This bracket holds a stepper motor outside a heated chamber, with its shaft reaching in to drive a belt. It also blocks the opening that the motor needs. One per instrument, 1,000 a year.

Datum: x inwards from the chamber wall's inner face, y rearwards from the motor's axis, z from the floor.

- Motor: NEMA 17, flange at x 1, axis at z 38.5, pilot 22, four M3 threads on a 31 square.
- Belt centred on x 17.5; it pulls forwards with up to 82 N.
- The wall's opening runs from y -37.5 to the rear end, and from the floor to z 62. Soft foam begins at y 21. A foam seal 1.5 mm thick, glued to the bracket's outer face round the opening, fills the 1 mm gap to the chamber wall.
- The floor has slots for M3 screws from below at x 14, y -29 and 13, which allow 7 mm of travel to tension the belt.
- A position sensor sits on the inner side at y -29, z 45.75, with M3 screws 9.5 above and below and a round plug of 5 that passes through.

A bent angle gives the motor's wall and the foot in one piece. I use 2 mm aluminium 5052-H32, laser cut, with a single bend of 2 mm inside radius, then anodised.

The wall must cover the opening as well as carry the motor, and that sets its size: 70 mm long, from y -48 to 22, and 72 mm high. It laps the opening by 10.5 mm in front and 10 mm above, and presses lightly into the foam behind. The foot is 20 mm wide.

The belt pulls along the wall, in its stiff direction, but 15.5 mm off the wall's middle plane, so it also twists the wall with 82 x 15.5 = 1,270 N mm. On the 70 x 2 mm section that gives 3 x 1,270 / (70 x 2 x 2) = 14 MPa, far below the sheet's yield of about 190 MPa. If the rear foot screw alone resists tipping, it sees 82 x 38.5 / 61 = 52 N, which M3 holds easily.

The holes are 22.4 for the pilot, 3.4 for the motor's screws and 5.5 for the sensor's plug. Foot and sensor get 4.2 mm holes for pressed-in M3 nuts, since 2 mm of aluminium is too thin for a good thread.

The model, in CadQuery:

```python
"""Motor bracket, in the instrument's coordinates.

The brief's datum lies at (109, 384, 22) here, and the brief's x runs toward -X.
"""

import cadquery as cq

SHEET = 2
THIN = 1.5
BEND_R = 2
FOOT_H = 20
FLOOR = FOOT_H + SHEET
M3 = 3.4
CLINCH = {3: (4.2, 6.3, 1.5), 5: (6.4, 8.7, 2)}  # shank, body, height
SLIDER_TOP = 57.5
EAR_Z = (SLIDER_TOP, 67)
BELT_Z = 60.5
MOTOR_Y = 384
BRACKET_X = 108
BRACKET_Y = (336, 406)
BRACKET_TOP = 94
BRACKET_FOOT = 88
SENSOR_Y = 355
SENSOR_PLUG = 5
NEMA_PITCH = 31
NEMA_PILOT = 22
BRACKET_SCREWS = [(95, 355), (95, 397)]
MOTOR_SCREWS = [(MOTOR_Y + a * NEMA_PITCH / 2, BELT_Z + b * NEMA_PITCH / 2) for a in (-1, 1) for b in (-1, 1)]
SENSOR_Z = EAR_Z[1] + THIN / 2
SENSOR_SCREWS = [(SENSOR_Y, SENSOR_Z + dz) for dz in (-9.5, 9.5)]

# The bent sheet
bracket = (
    cq.Workplane("XZ", origin=(0, BRACKET_Y[1], 0))
    .polyline([
        (BRACKET_FOOT, FLOOR),
        (BRACKET_X, FLOOR),
        (BRACKET_X, BRACKET_TOP),
        (BRACKET_X - SHEET, BRACKET_TOP),
        (BRACKET_X - SHEET, FLOOR + SHEET),
        (BRACKET_FOOT, FLOOR + SHEET),
    ])
    .close()
    .extrude(BRACKET_Y[1] - BRACKET_Y[0])
)
inner_corner = (BRACKET_X - SHEET, sum(BRACKET_Y) / 2, FLOOR + SHEET)
bracket = bracket.edges("|Y").edges(cq.selectors.NearestToPointSelector(inner_corner)).fillet(BEND_R)
bracket = bracket.edges("|Y").edges(">X and <Z").fillet(BEND_R + SHEET)

# Motor and sensor holes in the wall
bracket = (
    bracket.copyWorkplane(cq.Workplane("YZ", origin=(BRACKET_X, 0, 0)))
    .pushPoints([(MOTOR_Y, BELT_Z)])
    .hole(NEMA_PILOT + 0.4, SHEET)
    .pushPoints(MOTOR_SCREWS)
    .hole(M3, SHEET)
    .pushPoints(SENSOR_SCREWS)
    .hole(CLINCH[3][0], SHEET)
    .pushPoints([(SENSOR_Y, SENSOR_Z)])
    .hole(SENSOR_PLUG + 0.5, SHEET)
)

# Screw holes in the foot
bracket = (
    bracket.copyWorkplane(cq.Workplane("XY", origin=(0, 0, FLOOR + SHEET)))
    .pushPoints(BRACKET_SCREWS)
    .hole(CLINCH[3][0], SHEET)
)

result = bracket
```
